The glossy black panel round the touch screen is what visitors look at first on this indoor robot. It is flat and leans back with the chest. We need 200 a year.

Datum: the middle of its straight top edge, measured down the slope. The screen's raised face, 194 × 121 mm, is centred 79 mm down and should end flush within the panel. Round it the screen's rim stands out 5 mm on every side, 5.5 mm behind the panel's face. The body's surface cuts the panel's plane at half widths of about 151 mm at the top, 134 mm at 95 down and 97 mm at 170 down, and closes at about 210 down.

A painted frame will be made to follow the panel's sides and carry them on a 5 mm ledge. The top edge meets another cover over a rib that supports 5 mm of the panel. People press here with a finger or a palm, and the panel must come off for service without damage.

Black acrylic has the gloss already, needs no paint, and leaves the laser with a clean edge. At 2 mm it is light enough to hold on tape, which peels off for service.

The outline follows the body: 145 mm half width at the top, 128 mm at 95 down, 92 mm at 170 down, closing in a smooth curve at 203 mm. That leaves some 5 to 7 mm inside the surface for the frame's visible edge at the top, the sides and the foot, but only about 3.5 mm, square to the edge, round the lower corners.

The opening is 196.4 × 123.4 mm with 1.5 mm corners, so the screen's face has 1.2 mm of play all round and does not touch when pressed.

One weak place is the strip above the screen, only 17 mm high. It depends on the rib behind its top edge; without that it would be a long 2 mm strip with only foam behind its lower edge.

The rest of the opening's edge is too soft to go without a backing: up to 40 mm of panel beside the screen and 57 mm below it hang free of the ledge. Alone, the lower edge bends back 3.5 mm under a finger's 20 N at its middle, onto the screen's rim. So a self-adhesive strip of firm foam, 3 mm thick and 4 mm wide, goes on that rim all round before the panel is fitted, flush with the rim's outer edge and 1 mm clear of the screen's raised face. It leaves 0.5 mm to the panel, so that it doesn't push the panel off its tape where the gap comes out a little smaller. The panel laps the rim by 5 - 1.2 = 3.8 mm. If the 20 N spreads over 40 mm of strip, it presses 152 mm² with 0.13 MPa, at which firm foam yields by about a quarter: the edge then gives 0.5 + 0.75 = 1.25 mm and stays off the rim. The foam sticks to the rim only, so the panel still comes off for service.

CAD program (build123d, mm):

```python
"""Chest glass."""

from build123d import *

GLASS = 2  # thickness
GLASS_HALF = 145
GLASS_OUTLINE = [(GLASS_HALF, 0), (138, -48), (128, -95), (112, -140), (92, -170), (66, -190), (35, -200), (0, -203)]  # across, down the slope
SCREEN, SCREEN_DROP = (194, 121), 79  # 8.9 inch; its middle lies this far below the glass's top edge


def steps(*spans):
    """Stations from spans of (start, end, count)."""
    return [a + (b - a) * k / n for a, b, n in spans for k in range(n)] + [spans[-1][1]]


def glass_outline(grow, top=0):
    """The chest glass in its own plane, grown by so much and carried on upward to top."""
    edge = Edge.make_spline([Vector(x, y) for x, y in GLASS_OUTLINE + [(-x, y) for x, y in GLASS_OUTLINE[-2::-1]]])
    points = [edge @ t + (edge % t).cross(Vector(0, 0, -1)) * grow for t in steps((0, 1, 24))]
    with BuildSketch() as outline:
        with BuildLine():
            ends = [Vector(s * (GLASS_HALF + grow), 0) for s in (1, -1)]
            Spline(ends[0], *points[1:-1], ends[1])
            Polyline(ends[1], *([e + Vector(0, top) for e in ends[::-1]] if top else []), ends[0])
        make_face()
    return outline.sketch


with BuildPart() as glass:
    with BuildSketch():
        add(glass_outline(0))
        with Locations((0, -SCREEN_DROP)):
            RectangleRounded(SCREEN[0] + 2.4, SCREEN[1] + 2.4, 1.5, mode=Mode.SUBTRACT)  # 3 mm foam on the screen's rim backs its edges
    extrude(amount=-GLASS)

result = glass.part
```
